A battery vehicle charges at 20 A through two pads on its roof, and this is one pad: a charger's sprung probe with a flat 12 mm end comes down on it, up to 30 mm off along the pad and 5 mm off across it. The pads lie side by side in an insulating block, 52 mm between centres, with pockets 6 mm deep that can be cut to any outline; two M6 screws, 56 mm apart, come up through the block, the current arrives at one of them, and both end 8.9 mm above the pocket's floor. The probe must touch the pad before it can touch the block, the hall is dry and dusty, and 1,200 a year are needed.

The probe's errors give the size. Along the pad it needs 2 × (30 + 6) = 72 mm and across it 2 × (5 + 6) = 22; I make it 84 × 24 mm with 5 mm corners. That leaves 28 mm between the two poles.

The screws give the thickness. They end 8.9 mm up, and 9.5 mm plate keeps their tips just below the surface. The pad then stands 3.5 mm proud of the block, so the probe meets metal first. The M6 threads go right through, which is simple to tap, and a 12 mm probe bridges a 6 mm hole.

Copper carries the current without warming and spreads the heat of a poor touch. I laser-cut it, tumble off the burrs and plate it with silver, as bare copper tarnishes and the contact would get worse with time.

CAD program (FreeCAD, mm):

```python
"""Charge contact."""

import FreeCAD as App
import Part
from FreeCAD import Vector

PLATE_10 = 9.53
CONTACT_SIZE = (84, 24)
CONTACT_SCREW_X = 28
UP, DOWN = Vector(0, 0, 1), Vector(0, 0, -1)


def drilled(shape, points, d, depth, way=DOWN):
    return shape.cut([Part.makeCylinder(d / 2, depth, Vector(*p), way) for p in points])


length, width = CONTACT_SIZE
contact = Part.makeBox(length, width, PLATE_10, Vector(-length / 2, -width / 2, 0))
corners = [
    e for e in contact.Edges
    if e.BoundBox.ZLength > PLATE_10 / 2
]
contact = contact.makeFillet(5, corners)
contact = drilled(contact, [(x, 0, PLATE_10) for x in (-CONTACT_SCREW_X, CONTACT_SCREW_X)], 6, PLATE_10)

result = contact
Part.show(result)
```
